We need 5,000 hubs a year to join a pressed steel handwheel of 95 mm radius to the input shaft of a valve gearbox that stands outdoors in the wet. Taking the wheel's back face as datum, its mild steel sheet is 2.5 mm thick with an 18 mm centre hole and is flat to 17 mm radius, and the 11.95 mm shaft ends 5.5 mm in front of that face and has a 4 mm cross hole 16 mm behind it. People may heave on the rim with 250 N, and the wheel must neither slip nor wobble noticeably.

The heave puts 250 × 0.095 = 24 Nm through the hub. The thin sheet can't hold a shaft square by itself: with 0.05 mm of play over 2.5 mm, the rim would rock by 1.9 mm. A bore 33.5 mm long cuts that to 0.14 mm.

The hub is turned from S235 bar, which welds readily to the mild steel wheel. A 17.9 mm spigot centres the wheel, and the 24 mm body behind it gives a shoulder 3 mm wide that sets it square. The spigot stands 3 mm proud of the sheet, which leaves room for a fillet weld all round. The 12 mm bore is reamed after welding, because the heat can distort it. Powder coating then keeps off rust. The bore and the pin's holes are plugged for it, since a coat 0.06 mm thick would shrink the bore to 11.88 mm, too small for the shaft. That leaves them bare, so they are greased when the hub goes on the shaft.

A 4 mm cross pin, 12 mm from the hub's free end, turns the shaft. The 6 mm walls there see 24,000 / (2 × 9 × 4 × 6) = 56 MPa, far below the steel's 235 MPa yield. A 24 mm pin ends flush with the body, so it can't catch a glove.

The part in CadQuery (millimetres):

```python
"""Wheel hub. Origin at its free end, z toward the wheel, whose back face lies at z = 28."""

import cadquery as cq

PLAY = 0.05
SHAFT_D = 12
PIN_D = 4
HUB_D, HUB_L, HUB_SPIGOT, HUB_SPIGOT_L, HUB_PIN = 24, 28, 18, 5.5, 12

hub = (
    cq.Workplane("XY")
    .circle(HUB_D / 2)
    .extrude(HUB_L)
    .faces("<Z")
    .edges()
    .chamfer(1)
    .faces(">Z")
    .workplane()
    .circle(HUB_SPIGOT / 2 - PLAY)
    .extrude(HUB_SPIGOT_L)
    .faces(">Z")
    .workplane()
    .hole(SHAFT_D)
)

pin = (
    cq.Workplane("YZ")
    .center(0, HUB_PIN)
    .circle(PIN_D / 2)
    .extrude(HUB_D, both=True)
)

result = hub.cut(pin)
```
